Housing for a right-angle drive on a robot's wrist. Datum: the crossing of the bend axis (y) and the torch axis (z); mm.

- Wrist face at z = −52, with a channel 80.08 wide across x, y = −76 to −26; M4 threads at x ±33, y −61 and −43. Shims of about 0.3 go under the feet. The housing slides along y to set a gear mesh.
- Input on the y axis: a trunnion with a 30 pilot, 4 long, and four M3 screws on a 41 circle, seated at y = −72. At the far end, a needle bearing 12 × 8 near y = −28.
- Output down along y = −51: two bearings 32 across, z −52 to −43 and −30.5 to −21.5, with a 0.5 shim above. Mitre gears, 27 across, meet inside.
- A fixed beam lies at y = −75, and a bearing in it centres the trunnion; the torch cable's guide has radius 24 about z.
- 8 N m on each shaft; 2.3 kN on a bearing. Trunnion within 0.02 of the axis.
- Grease inside. 400 yearly.

Everything here hangs on the bores' places relative to the feet. I therefore mill it from a solid block of aluminium 6061: the outline with the feet and both cross bores are cut in one set-up. A casting would need the same cuts and a pattern besides. A cutter along y can't leave the inner corners between feet and body sharp, so they have a radius of 3 mm, for a 6 mm cutter; that still clears the 7 mm screw heads by 0.5 mm.

- In y it runs from −72 to −28, which leaves 3 mm to the fixed beam and 4 mm to the cable guide.
- The body is 52 mm wide with a round top, so 10 mm of wall stands beside the 32 mm bearing bore.
- The feet are 80 mm across and guide in the channel. It can't centre them: its play of 0.04 mm on each side is twice the 0.02 allowed. So the beam's bearing centres the trunnion and the shims set its height before the screws are tightened. Holes of 4.8 mm let M4 screws follow the slide into mesh.
- The bearing bore ends in a shoulder at z = −20.95, which leaves the 0.5 mm shim and 0.05 mm of end play. Above it a 28 mm room clears the mitre gear.
- The cross bore is 30 mm, the pilot's size, right through the gear room.
- Recesses for O-rings surround both large mouths. A tapped hole on top lets grease out.

CAD program (build123d, mm):

```python
"""Bevel box."""

import math
from collections import namedtuple
from build123d import *

LEAD = 0.5  # lead-in chamfer of bores and shaft ends
TIGHT = 0.02  # interference of pressed bearing rings
SQUEEZED = 1.6
O_RING_GROOVE = 2.8
Holes = namedtuple("Holes", "axis spots d mouth floor kind", defaults=["drill"])  # kind: drill, tap, fine (pitch 1), ream, sink
Seat = namedtuple("Seat", "axis centre d mouth floor cored fit", defaults=[0, False])  # cored: the hole that is there before
Flat = namedtuple("Flat", "axis box mouth floor corner", defaults=[0])  # without a corner radius it is open all round
Teeth = namedtuple("Teeth", "module count z0 z1 backlash shift", defaults=[0, 0])  # backlash: mm off each tooth; shift: in modules
UP = (Align.CENTER, Align.CENTER, Align.MIN)
CUT = Mode.SUBTRACT
O = (0, 0)


def spot(axis, at, centre=O):
    u, v = centre
    return Vector({"x": (at, u, v), "y": (u, at, v), "z": (u, v, at)}[axis])


def level(axis, at):
    return Plane(spot(axis, at), spot(axis, 0, (1, 0)), spot(axis, -1 if axis == "y" else 1))


def place(axis, at, way=1, centre=O, turn=0):
    """Stands a piece with its z along the axis (or against it), and its x turned by so many degrees."""
    return Location(Plane(spot(axis, at, centre), spot(axis, 0, polar(1, turn)), spot(axis, way)))


def polar(r, angle, centre=O):
    return (centre[0] + r * math.cos(math.radians(angle)), centre[1] + r * math.sin(math.radians(angle)))


def ring(pcd, count, start=0, centre=O):
    return [polar(pcd / 2, start + 360 * k / count, centre) for k in range(count)]


def grid(us, vs, centre=O):
    return [(centre[0] + u, centre[1] + v) for u in us for v in vs]


def rounded(*corners):
    """A polygon through (u, v, corner radius)."""
    with BuildSketch() as outline:
        Polygon(*[c[:2] for c in corners], align=None)
        for u, v, radius in corners:
            if radius:
                fillet(outline.vertices().sort_by_distance((u, v, 0))[0], radius)
    return outline.face()


def pad(u0, u1, v0, v1, radius=0):
    return rounded((u0, v0, radius), (u1, v0, radius), (u1, v1, radius), (u0, v1, radius))


def prism(axis, outline, a, b, mode=Mode.ADD):
    return extrude(level(axis, a) * outline, amount=abs(b - a), dir=spot(axis, 1 if b > a else -1), mode=mode)


def rods(axis, spots, d, a, b, mode=Mode.ADD):
    with Locations(*[place(axis, min(a, b), 1, s) for s in spots]):
        return Cylinder(d / 2, abs(b - a), align=UP, mode=mode)


def cutters(f):
    """What a feature takes away, with the stock over it."""
    out = 1 if f.mouth > f.floor else -1
    if isinstance(f, Holes):
        return rods(f.axis, f.spots, f.d, f.mouth + out * 0.1, f.floor, Mode.PRIVATE).solids()
    if isinstance(f, Flat):
        return prism(f.axis, pad(*f.box, f.corner), f.mouth + out, f.floor, Mode.PRIVATE).solids()
    r, depth = f.d / 2, abs(f.mouth - f.floor)
    mouth = [(r, depth - LEAD), (r + 2 * LEAD, depth + LEAD), (r + 2 * LEAD, depth + 1)] if f.fit else [(r, depth + 1)]
    seat = revolve(Plane.XZ * rounded(*[(u, v, 0) for u, v in [(0, 0), (r, 0), *mouth, (0, depth + 1)]]), Axis.Z, mode=Mode.PRIVATE)
    return (place(f.axis, f.floor, out, f.centre) * seat).solids()


def machine(features):
    """Cuts faces and seats, then holes, into the part that is being built."""
    for kinds in (Flat, Seat, Holes):
        if tools := [tool for f in features if isinstance(f, kinds) for tool in cutters(f)]:
            add(tools, mode=CUT)


def round_pilot(axis, centre, pilot, at, out, cored):
    """The recess at a bore's mouth for an O-ring that sits on the pilot."""
    return Seat(axis, centre, pilot + 2 * O_RING_GROOVE, at, at - out * SQUEEZED, cored)


NEAR_BEAM_Y = -75
WRIST_TOP = -52
J6_MODULE, J6_PINION_TEETH, J6_WHEEL_TEETH = 1, 17, 85
J6_PINION = (0, -J6_MODULE * (J6_PINION_TEETH + J6_WHEEL_TEETH) / 2)
BEVEL_BOX_SPOTS = grid((-33, 33), (-61, -43))
BEVEL_BOX_FOOT = (40, 8)  # half width, and height of its top over the wrist face
BEVEL_BOX_CORNER = 3  # between feet and body, as a 6 mm cutter leaves it; the screw heads begin 3.5 from the body
WRIST_NEAR = NEAR_BEAM_Y + 3
BOX_SHIM = 0.3
BOX_FOOT_Z = WRIST_TOP + BOX_SHIM
BEVEL_BOX_Y = (WRIST_NEAR, -28)
BEVEL_BOX_R = 26
MITRE = Teeth(1.25, 20, 10, 21)  # z from the cones' apex to the front and to the back of the hub
SHIM = 0.5  # behind each mitre gear; chosen at assembly, to set their mesh
NEEDLE_BEARING = (8, 12, 8)  # carries the cross shaft's tail, and closes the box
PINION_BEARING = (15, 32, 9)
TRUNNION_PILOT, TRUNNION_SPOTS = 30, ring(41, 4, 45)
BEVEL_ROOM_Y = -37
RING_SHIM = (22, PINION_BEARING[1], 0.5)  # over the upper pinion bearing's outer ring; chosen at assembly, to leave the end play
END_PLAY = 0.05
PINION_SHOULDER_Z = RING_SHIM[2] + END_PLAY - MITRE.z1 - SHIM
BEVEL_BOX_JIG = [Holes("z", [J6_PINION], 6, BEVEL_BOX_R, 13, "tap")]  # grease outlet
BEVEL_BOX_CUTS = [
    Seat("z", J6_PINION, PINION_BEARING[1] + 2 * O_RING_GROOVE, BOX_FOOT_Z, WRIST_TOP + SQUEEZED),  # its O-ring also closes the gap between the shims
    Seat("z", J6_PINION, PINION_BEARING[1], WRIST_TOP + SQUEEZED, PINION_SHOULDER_Z, 0, True),  # the outer rings slide in; the mitres' thrust goes down to the wrist body
    Seat("z", J6_PINION, 28, PINION_SHOULDER_Z, -8),
    Holes("z", BEVEL_BOX_SPOTS, 4.8, BOX_FOOT_Z, WRIST_TOP + BEVEL_BOX_FOOT[1] + 1),
    round_pilot("y", O, TRUNNION_PILOT, BEVEL_BOX_Y[0], -1, 0),
    Seat("y", O, TRUNNION_PILOT, BEVEL_BOX_Y[0] + SQUEEZED, BEVEL_ROOM_Y, 0, True),
    Holes("y", TRUNNION_SPOTS, 3, BEVEL_BOX_Y[0], BEVEL_BOX_Y[0] + 9, "tap"),
    Seat("y", O, NEEDLE_BEARING[1] - TIGHT, BEVEL_BOX_Y[1], BEVEL_ROOM_Y - 1, 0, True),
]


def bevel_box_outline():
    r, (foot, thick) = BEVEL_BOX_R, BEVEL_BOX_FOOT
    top = WRIST_TOP + thick
    return rounded((-foot, BOX_FOOT_Z, 0), (foot, BOX_FOOT_Z, 0), (foot, top, 0), (r, top, BEVEL_BOX_CORNER), (r, r, r - 1), (-r, r, r - 1), (-r, top, BEVEL_BOX_CORNER), (-foot, top, 0))


with BuildPart() as box:
    prism("y", bevel_box_outline(), *BEVEL_BOX_Y)
    machine(BEVEL_BOX_CUTS + BEVEL_BOX_JIG)

result = box.part
```
